- Locates a small rotary module on a machine plate; the fixing screw passes through it and carries the load.
- Module side: bore 8 H7, 3 mm deep, over an M6 thread.
- Plate side: bore 8 H7, 3.5 mm deep, on the same axis.
- The screw is M6, or M5 from the other side.
- It must stay in the module when the plate is lifted off, and slip in and out of the plate by hand many times.
- Dry indoor air. 500 a year.

The same nominal bore must grip on one side and slip on the other, so the outside has two diameters. The sunk end is 8.03 mm and presses into the module. The free end is 7.99 mm and slides into the plate.

The length is 6 mm: 3 mm fills the module's bore and 3 mm stands out, which leaves 0.5 mm under it in the plate. The step lies 0.3 mm below the module's face, so the tight diameter never reaches the plate.

A 6.2 mm bore passes the M6 screw and leaves a wall of 0.9 mm. Both ends are chamfered 0.3 mm to start easily.

Repeated fitting would wear a soft sleeve. Stainless 420 can be hardened and does not rust in the bore. It is turned, hardened, then ground on a mandrel so both fits share one axis.

The model, in FreeCAD:

```python
"""Centring sleeve. Its sunk end lies at z = 0."""

import FreeCAD as App
import Part
from FreeCAD import Vector

EDGE = 0.3  # broken edges and lead-ins
SLEEVE_D, SLEEVE_BORE, SLEEVE_LENGTH, SLEEVE_SEAT = 8, 6.2, 6, 3  # centring bores 8 H7
SLEEVE_PRESS, SLEEVE_PLAY = 0.03, 0.01  # only the sunk end is tight; the free end is 8 g6 and slips into the machine


def half_section(*points):
    """A turned outline of (diameter, z) corners."""
    corners = [Vector(d / 2, 0, z) for d, z in points]
    return Part.Face(Part.makePolygon(corners + corners[:1]))


tight, free, step = SLEEVE_D + SLEEVE_PRESS, SLEEVE_D - SLEEVE_PLAY, SLEEVE_SEAT - EDGE
sleeve = half_section((SLEEVE_BORE, 0), (tight - 2 * EDGE, 0), (tight, EDGE), (tight, step), (free, step),
                      (free, SLEEVE_LENGTH - EDGE), (free - 2 * EDGE, SLEEVE_LENGTH), (SLEEVE_BORE, SLEEVE_LENGTH)
                      ).revolve(Vector(0, 0, 0), Vector(0, 0, 1), 360)

result = sleeve
Part.show(result)
```
